- Elbow housing of a welding robot; it carries the rolling forearm.
- Datum: elbow axis (y) at the robot's mid-plane; x forward, z up.
- Elbow reducer and motor base: seat at y -73, bore 158, twelve M8 on 172. The lower arm bears on the reducer at y -128; its hub, 196 mm across, reaches y -124, its stop lugs y -125, and its shank passes the stop block at y -143.
- Roll axis along x at z 200: bearing 145 x 15, front at x 249; clamp ring, twelve M5 on 164; rear seal 100 mm. A 132 mm gear runs in grease at x 206 to 222.
- Roll reducer from behind at y 68, z 268: body 74, eight M4 on 83.
- Rear cover at x 190: M6 at (y, z) -97, 264; -2, 300; 70, 128; -30, 128.
- On the same face: cable post, M6 at -44, 263; plug holder, M4 at -72, 156 and -72, 260; port for winding the split roll gear, M8 x 1 at -40, 160.
- Grease plugs, M10 x 1: x 210, y -36 and 68, z 327. Zeroing pins, 6 mm: x -27, z 98 in the elbow face; y 0, z 296 in the roll housing's front.
- Feeder, 10 kg: four M8 at x -55 and 5, y -50 and 25, z 110.
- Stop buffers, M6 studs, y -131.5: x 102, z -65 facing up, blow about 47 kN; x 22, z -113 facing back.
- Elbow torque 1,490 N m peak; 0 to 45 °C. 400 a year.

Two housings at right angles have to be one stiff piece, and the shoulder lifts all of it. That calls for an aluminium casting. A356 in sand, on three cores, suits 400 a year; the seats are then milled from four sides.

The roll housing stands on a neck about as wide as the elbow's box, with two ribs inside the box beneath it and a bracket under the far side. The forearm's moment therefore goes into walls and not into one web.

The bearing seat is bored 0.04 mm under size, as aluminium grows more than the steel ring when warm. That grip is gone near 49 °C, which the casting can pass in a 45 °C shop; the clamp ring alone then holds the bearing. Behind the bearing a 10 mm shoulder takes the clamp ring's force, and the gear room lies just behind that. A boss inside keeps the cover's thread at y -30 out of the grease.

For the stops a block is cast on, 20 mm proud of the elbow face and running 42 mm back into the hub's wall. The buffers push on solid metal, and their M6 studs only locate them.

The part in FreeCAD (millimetres):

```python
"""Elbow casing."""

import math
import FreeCAD as App
import Part
from FreeCAD import Vector

R_UP = 200
U_RANGE = (-85, 115)
OVERRUN = 1  # degrees outside its range at which the elbow meets its buffer as the arm rises
DRAFT = 1.5
STOCK = 3  # machining stock on castings
LEAD_IN = 0.5
PITCH = {3: 0.5, 4: 0.7, 5: 0.8, 6: 1, 8: 1.25, 10: 1.5, 12: 1.75, 16: 2}
FINE = {8: 1, 10: 1, 12: 1.5, 16: 1.5, 25: 1.5}
POINT = 140  # drill point
WARM_GRIP = 0.04  # interference of a steel bearing ring in aluminium, gone near 49 °C; the seat is warmed to take the ring
SPIGOT = 2
WRIST_PIN = 6
SMALL_RV = {"flange": 190, "pcd": 172, "bolts": 12, "cup": 158}  # the reducer of U, the elbow axis
BASE_SEAT = 55
WAVE_20 = {"body": 74, "start": 16, "pcd": 83, "bolts": 8}  # the reducer of R, the roll axis
U_FACE = -128
CASING_Y0, CASING_Y1, CASING_R = -121, 48, 108
CASING_BACK, CASING_FRONT, GEAR_ROOM_X, GEAR_ROOM_END = 190, 251, 204, 224  # the roll bearing's shoulder, in front of the gears' room, is 10 thick
NECK, NECK_X = [(-117, 60, 10), (47, 60, 10), (47, 80, 30), (100, 156, 30), (100, 190, 10), (-106, 196, 10), (-117, 104, 30)], 228  # y, z, radius: it carries the roll housing on the whole width of the box
NECK_RIBS = (-70, -8)  # inside the box, under the neck
COVER_RIM = [(-114, 111, 28), (124, 111, 50), (124, 326, 40), (-114, 318, 28)]  # y, z, radius
FOLD_BUFFER, RISE_BUFFER, U_STUD = (20, 10), (20, 30), (6, 18)
U_BUFFER_Y, LUG_HIT = -131.5, 15  # a buffer's middle meets its lug so far from the tip
U_BLOCK = [(-36, -89, 10), (24, -116, 16), (58, -116, 16), (101, -90, 16), (113, -44, 10), (70, -50, 10)]  # its boss runs out into the hub's wall
U_BLOCK_H, U_BLOCK_R, U_BLOCK_FACES, STOP_BOSS = 20, 101, (11, 20), 42  # its height, its inside radius, how far each face reaches inward of its buffer, and the depth of its boss
FEEDER_Z, FEEDER_X, FEEDER_Y = 110, (-55, 5), (-50, 25)  # four M8 behind the roll bore take a wire feeder of up to 10 kg
ROLL_MODULE = 2
ROLL_TEETH = 64
PINION_TEETH = 32
R_DRIVE_ANGLE = 45  # the pinion stands over the roll axis, toward the far side
R_DRIVE_Y, R_DRIVE_UP = (ROLL_MODULE * (ROLL_TEETH + PINION_TEETH) / 2 * f(math.radians(R_DRIVE_ANGLE)) for f in (math.sin, math.cos))
ROLL_GEAR_X = CASING_BACK + WAVE_20["start"]
ROLL_BEARING = (110, 145, 15)  # crossed rollers
SLEEVE_SEAL = (85, 100, 8)
RING_PCD = 164
RING_BOLTS = 12
POST_R = 77
POST_ANGLE = 35
ROLL_WINDER = (5, 57)
WINDING_PLUG = (8, 6)


def up(x, y, z):
    return App.Placement(Vector(x, y, z), App.Rotation())


def tilt(angle):
    return App.Placement(Vector(0, 0, 0), App.Rotation(Vector(1, 0, 0), angle))


def spin(angle):
    return App.Placement(Vector(0, 0, 0), App.Rotation(Vector(0, 0, 1), angle))


def down(x, y, z):
    return up(x, y, z) * tilt(180)


def near(x, y, z):
    return up(x, y, z) * tilt(90)


def far(x, y, z):
    return up(x, y, z) * tilt(-90)


def front(x, y, z):
    return App.Placement(Vector(x, y, z), App.Rotation(Vector(0, 1, 0), 90))


def rear(x, y, z):
    return App.Placement(Vector(x, y, z), App.Rotation(Vector(0, 1, 0), -90))


def ring(place, pcd, count, start=0):
    return [place * spin(start + 360 * k / count) * up(pcd / 2, 0, 0) for k in range(count)]


def placed(shape, place):
    return shape.transformed(place.toMatrix())


def rounded(corners):
    """The corner circles (u, v, r) of a polygon that runs anticlockwise; r is negative at a hollow corner."""
    circles = []
    for a, (u, v, r), b in zip(corners[-1:] + corners, corners, corners[1:] + corners):
        p = Vector(a[0] - u, a[1] - v, 0).normalize()
        q = Vector(b[0] - u, b[1] - v, 0).normalize()
        turn = q.cross(p).z
        centre = Vector(u, v, 0) + (p + q) * (r / abs(turn))
        circles.append((centre.x, centre.y, math.copysign(r, turn)))
    return circles


def oblong(u0, u1, v0, v1, r):
    return rounded([(u0, v0, r), (u1, v0, r), (u1, v1, r), (u0, v1, r)])


def shrunk(circles, by):
    return [(u, v, r - by) for u, v, r in circles]


def arcs_of(circles):
    """For each circle the start, middle and end of its arc in a band laid round all of them."""
    pairs = zip(circles, circles[1:] + circles[:1])
    normals = [math.atan2(b[1] - a[1], b[0] - a[0]) - math.acos((a[2] - b[2]) / math.dist(a[:2], b[:2])) for a, b in pairs]
    arcs = []
    for (u, v, r), first, last in zip(circles, normals[-1:] + normals, normals):
        sweep = (last - first) % (2 * math.pi) if r > 0 else -((first - last) % (2 * math.pi))
        arcs.append([Vector(u + r * math.cos(first + sweep * k), v + r * math.sin(first + sweep * k), 0) for k in (0, 0.5, 1)])
    return arcs


def band(circles, plane):
    """The wire of straight lines and arcs round the circles."""
    if len(circles) == 1:
        u, v, r = circles[0]
        circle = Part.Circle(Vector(u, v, 0), Vector(0, 0, 1), r)
        circle.transform(plane.toMatrix())
        return Part.Wire([circle.toShape()])
    arcs = [[plane.multVec(p) for p in arc] for arc in arcs_of(circles)]
    edges = []
    for a, b in zip(arcs, arcs[1:] + arcs[:1]):
        edges += [Part.Arc(*a).toShape(), Part.LineSegment(a[2], b[0]).toShape()]
    return Part.Wire(edges)


def slab(circles, plane, length, edge=0, draft=DRAFT):
    """The outline drawn out of the plane with draft, its far edge rounded."""
    end = plane * up(0, 0, length)
    solid = Part.makeLoft([band(circles, plane), band(shrunk(circles, abs(length) * math.tan(math.radians(draft))), end)], True, True)
    if not edge:
        return solid
    to_end = end.inverse()
    return solid.makeFillet(edge, [e for e in solid.Edges if abs(to_end.multVec(e.CenterOfMass).z) < 1e-4])


def side(y):
    """The plane of a side view (x, z); its normal points to -y."""
    return near(0, y, 0)


def across(x):
    """The plane of an end view (y, z)."""
    return App.Placement(Vector(x, 0, 0), App.Rotation(Vector(1, 1, 1), 120))


def chamfered(points):
    out = []
    for a, p, b in zip(points[-1:] + points, points, points[1:] + points):
        out += [tuple(p[k] + (q[k] - p[k]) * p[2] / math.dist(p[:2], q[:2]) for k in (0, 1)) for q in (a, b)] if len(p) > 2 else [p]
    return out


def spun(*points):
    """Half a section, from (r, z) or (r, z, chamfer), turned about the z axis."""
    corners = [Vector(r, 0, z) for r, z in chamfered(points)]
    return Part.Face(Part.makePolygon(corners + corners[:1])).revolve(Vector(0, 0, 0), Vector(0, 0, 1), 360)


def pitch_of(kind, d):
    return (FINE if kind == "fine" else PITCH)[d]


def tap_drill(kind, d, depth):
    return d - pitch_of(kind, d), depth + 3 * pitch_of(kind, d)


def drill_shape(d, depth):
    return [(d / 2, -depth), (0, -depth - d / 2 / math.tan(math.radians(POINT / 2)))]


def cutter(kind, d, depth):
    if kind == "face":
        return Part.Face(band(d, up(0, 0, 0))).extrude(Vector(0, 0, depth))
    if kind in ("tap", "fine"):
        core, deep = tap_drill(kind, d, depth)
        return spun((0, 0), (d / 2, 0), (d / 2, -depth), (core / 2, -depth), *drill_shape(core, deep))
    if kind == "seat":
        return spun((0, 0), (d / 2 + LEAD_IN, 0), (d / 2, -LEAD_IN), (d / 2, -depth), (0, -depth))
    if kind == "ream":
        return spun((0, 0), (d / 2, 0), (d / 2, -depth), (d / 2 - 0.1, -depth), *drill_shape(d - 0.2, depth + 1))
    return spun((0, 0), (d / 2, 0), *(drill_shape(d, depth) if kind == "drill" else [(d / 2, -depth), (0, -depth)]))


def machine(part, cuts):
    """Takes the features from the part."""
    tools = []
    for kind, places, size, depth in cuts.values():
        tool = cutter(kind, size, depth)
        tools += [placed(tool, place) for place in places]
    return part.cut(tools)


def disc(d):
    return [(0, 0, d / 2)]


R_DRIVE = rear(ROLL_GEAR_X, R_DRIVE_Y, R_UP + R_DRIVE_UP)  # in the casing


def case_ring(reducer, place):
    return ring(place, reducer["pcd"], reducer["bolts"], 180 / reducer["bolts"])


LUG = [(85, 6, 4), (124, 20, 4), (117, 46, 4), (74, 44, 4)]
U_ZERO = (98, 27)
BACK_LUG = [(24, 84, 4), (4, 126, 4), (-22, 126, 4), (-22, 84, 4)]  # the lower arm's lug that stops the elbow as the arm folds; LUG stops it as the arm rises


def u_stop(angle, root, tip, way, buffer):
    """The foot of the buffer that a lug's flank meets at this angle of U: z points at the lug, and x outward along that flank."""
    along = up(tip[0], tip[1], 0) * spin(math.degrees(math.atan2(tip[1] - root[1], tip[0] - root[0])))
    return near(0, U_BUFFER_Y, 0) * spin(90 - angle) * along * up(-LUG_HIT, way * buffer[1], 0) * tilt(way * 90)


def block_face(stop, inward):
    """The two circles between which the U face's outline runs along an end of the stop block."""
    circles = []
    for u, r in ((-inward, -3), (30, 20)):
        centre = stop.multVec(Vector(u, 0, r))
        circles.append((centre.x, centre.z, r))
    return circles


U_SEAT = U_FACE + BASE_SEAT
ELBOW_SCREWS = [(-97, 264), (-2, 300), (70, 128), (-30, 128)]
JUNCTION, JUNCTION_SCREWS = rear(CASING_BACK, -72, 208), [(u, 0) for u in (-52, 52)]  # the holder of the harness's plugs
R_GREASE, R_GREASE_PITCH = up(210, -36, 327), 104  # the inlet, and the outlet over the pinion
R_PORTS = [R_GREASE, R_GREASE * up(0, R_GREASE_PITCH, 0)]
U_STOPS = [u_stop(U_RANGE[0], BACK_LUG[3], BACK_LUG[2], 1, FOLD_BUFFER), u_stop(U_RANGE[1] + OVERRUN, LUG[0], LUG[1], -1, RISE_BUFFER)]
BLOCK_REAR, BLOCK_FRONT = map(block_face, U_STOPS, U_BLOCK_FACES)
R_ZERO = 96  # the roll axis's pin holes stand so far over it
R_WINDING = up(0, 0, R_UP) * tilt(-R_DRIVE_ANGLE) * rear(CASING_BACK, 0, -ROLL_WINDER[1])
POST = up(0, 0, R_UP) * tilt(POST_ANGLE) * rear(CASING_BACK, 0, POST_R)
# kind, places, size, depth
CASING_CUTS = {
    "block top": ("face", [near(0, CASING_Y0 - U_BLOCK_H, 0)], shrunk(U_BLOCK, -STOCK), STOCK + 1),
    "U face": ("face", [near(0, CASING_Y0, 0)], [(0, 0, U_BLOCK_R), *BLOCK_FRONT, (120, 50, 25), (0, 0, CASING_R + 4), *BLOCK_REAR[::-1]], U_BLOCK_H + 1),
    "U stops": ("tap", U_STOPS, U_STUD[0], U_STUD[1] + 2),
    "U zero hole": ("ream", [near(-U_ZERO[1], CASING_Y0, U_ZERO[0])], WRIST_PIN, 10),
    "R zero hole": ("ream", [front(CASING_FRONT, 0, R_UP + R_ZERO)], WRIST_PIN, 10),
    "feeder pad": ("face", [up(0, 0, FEEDER_Z)], oblong(FEEDER_X[0] - 26, FEEDER_X[1] + 28, FEEDER_Y[0] - 24, FEEDER_Y[1] + 26, 11), STOCK + 2),
    "feeder screws": ("tap", [up(x, y, FEEDER_Z) for x in FEEDER_X for y in FEEDER_Y], 8, 14),
    "U well": ("flat", [near(0, CASING_Y0, 0)], SMALL_RV["flange"] + 4, U_SEAT - CASING_Y0),
    "U pilot": ("seat", [near(0, U_SEAT, 0)], SMALL_RV["cup"], 30),
    "U case screws": ("tap", case_ring(SMALL_RV, near(0, U_SEAT, 0)), 8, 20),
    "ring face": ("face", [front(CASING_FRONT, 0, R_UP)], disc(224), STOCK + 3),
    "bearing seat": ("seat", [front(CASING_FRONT, 0, R_UP)], ROLL_BEARING[1] - WARM_GRIP, SPIGOT + ROLL_BEARING[2]),
    "bearing shoulder": ("flat", [front(CASING_FRONT, 0, R_UP)], ROLL_BEARING[1] - 9, CASING_FRONT - GEAR_ROOM_END + 5),
    "retaining ring room": ("flat", [front(GEAR_ROOM_X + 1, 0, R_UP)], SLEEVE_SEAL[1] + 2, 7),
    "ring screws": ("tap", ring(front(CASING_FRONT, 0, R_UP), RING_PCD, RING_BOLTS, R_DRIVE_ANGLE), 5, 14),
    "cover face": ("face", [across(0) * down(0, 0, CASING_BACK)], oblong(-128, 140, -340, -CASING_R - 2.5, 1), STOCK + 3),
    "sleeve seal": ("seat", [rear(CASING_BACK, 0, R_UP)], SLEEVE_SEAL[1], 12),
    "R pilot": ("seat", [rear(CASING_BACK, R_DRIVE_Y, R_UP + R_DRIVE_UP)], WAVE_20["body"], 15),
    "R reducer screws": ("tap", case_ring(WAVE_20, R_DRIVE * up(0, 0, WAVE_20["start"])), 4, 8.5),
    "cover screws": ("tap", [rear(CASING_BACK, y, z) for y, z in ELBOW_SCREWS], 6, 14),
    "junction screws": ("tap", [JUNCTION * up(u, v, 0) for u, v in JUNCTION_SCREWS], 4, 8.5),
    "post": ("tap", [POST], 6, 12),
    "winding port": ("fine", [R_WINDING], WINDING_PLUG[0], GEAR_ROOM_X - CASING_BACK + 2),
    "grease seat": ("face", [R_GREASE], [(0, 0, 18), (0, R_GREASE_PITCH, 18)], STOCK + 1),
    "grease ports": ("fine", R_PORTS, 10, 10),
    "grease ways": ("drill", R_PORTS, 6, 52),
}


def casing_skin():
    bulge = [(0, 0, CASING_R - 5), *rounded([(20, -100, 30), (128, -66, 120), (227, 0, 36), (227, 103, 12), (0, 103, 30)])[1:4]]
    egg = [(0, R_UP, CASING_R + 2), (R_DRIVE_Y, R_UP + R_DRIVE_UP, 50)]
    solids = [
        slab(shrunk(bulge, -1), side(0), -CASING_Y0 - 3, 8, 1),
        slab(shrunk(bulge, -1), side(0), -CASING_Y1, 8, 1),
        slab(disc(2 * CASING_R + 2), side(0), -CASING_Y0 + STOCK, 2, 1),
        slab(disc(2 * CASING_R + 2), side(0), -CASING_Y1, 8, 1),
        slab(rounded([(y, z - 16 * (z < R_UP), r) for y, z, r in COVER_RIM]), across(CASING_BACK - STOCK), 23, 5, 0),
        slab(egg, across(CASING_BACK), 42, 10, 0),
        slab([(0, R_UP, CASING_R)], across(CASING_BACK), CASING_FRONT + STOCK - CASING_BACK, 4, 0),
        slab([(0, 0, 13), (0, R_GREASE_PITCH, 13)], R_GREASE * up(0, 0, -39), 39 + STOCK),
        slab(rounded(NECK), across(CASING_BACK - STOCK), NECK_X - CASING_BACK + STOCK, 9, 0),
    ]
    haunch = rounded([(120, 90, 4), (200, 90, 4), (200, 109, 4), (172, 109, 60), (120, 101, 4)])  # behind the neck
    solids += [slab(haunch, side(0), reach, 3, 0.5) for reach in (-CASING_Y0 - 5, 2 - CASING_Y1)]
    solids.append(Part.makeLoft([band(oblong(110, NECK_X - 2, 24, 102, 9), side(CASING_Y1 - 8)), band(oblong(178, 207, 88, 109, 9), side(98))], True, True))  # and a bracket under its far side
    pad = oblong(FEEDER_X[0] - 15, FEEDER_X[1] + 17, 70, FEEDER_Z + STOCK + 1, 7)
    solids += [slab(pad, side(0), 13 - FEEDER_Y[0], 3, 1), slab(pad, side(0), -FEEDER_Y[1] - 14, 3, 1)]
    solids.append(slab(rounded([(50, -40, 8), (122, -40, 8), (131, 13, 60), (132, 50, 14), (108, 60, 14), (50, 40, 8)]), side(CASING_Y0 + 8), 8 + STOCK))  # land in front of the hub
    solids += [slab([(x, z, 6)], side(CASING_Y0 + 6), 5.5, 1.5) for x, z in ((197, 16), (186, -4), (164, 12))]  # and three low bosses
    solids.append(slab(U_BLOCK, side(CASING_Y0 + STOP_BOSS), STOP_BOSS + U_BLOCK_H + STOCK, 0, 1))
    skin = solids[0]
    for solid in solids[1:]:
        skin = skin.fuse(solid)
    return skin.removeSplitter()


def casing_cores():
    """The U reducer's well with the motor's recess and the hollow in front of it, and the roll gears' room."""
    r, seat, cup = SMALL_RV["flange"] / 2 - 1, U_SEAT - STOCK, SMALL_RV["cup"] / 2 - STOCK
    well = placed(spun((0, -155), (r - 2, -155), (r, CASING_Y0 - STOCK), (r, seat), (cup, seat), (cup, seat + 28), (r, seat + 36), (r, CASING_Y1), (r - 2, 80), (0, 80)), far(0, 0, 0))
    hollow = rounded([(70, -66, 10), (124, -57, 110), (217, 5, 27), (217, 84, 10), (70, 93, 10)])
    hub = Part.makeCylinder(CASING_R, U_SEAT + 33 - CASING_Y0, Vector(0, CASING_Y0, 0), Vector(0, 1, 0))
    well = well.fuse(slab(hollow, side(CASING_Y1 - 9), CASING_Y1 - CASING_Y0 - 21, 6, 0).cut(hub))
    well = well.cut([slab(rounded([(225, -5, 4), (225, 100, 4), (110, 100, 4)]), side(y + 6), 12, 3, 0) for y in NECK_RIBS])

    gears = placed(spun((0, 160), (47, 160), (47, GEAR_ROOM_X), (90, GEAR_ROOM_X, 4), (90, GEAR_ROOM_END - 10), (76, GEAR_ROOM_END), (65, GEAR_ROOM_END), (65, CASING_FRONT + 30), (0, CASING_FRONT + 30)), front(0, 0, R_UP))
    gears = gears.fuse(placed(spun((0, 160), (34, 160), (34, GEAR_ROOM_X), (38, GEAR_ROOM_X), (38, GEAR_ROOM_END + 1, 3), (0, GEAR_ROOM_END + 1)), front(0, R_DRIVE_Y, R_UP + R_DRIVE_UP)))
    for y, z in (ELBOW_SCREWS[-1], (POST.Base.y, POST.Base.z)):  # bosses keep the threads of this cover screw and of the cable post out of the grease
        gears = gears.cut(slab([(y, z, 7), (y * 1.2, R_UP + (z - R_UP) * 1.2, 10)], across(CASING_BACK), 40, draft=0))
    return [well, gears]


casing = casing_skin().cut(casing_cores())
casing = machine(casing, CASING_CUTS).removeSplitter()

result = casing
Part.show(result)
```
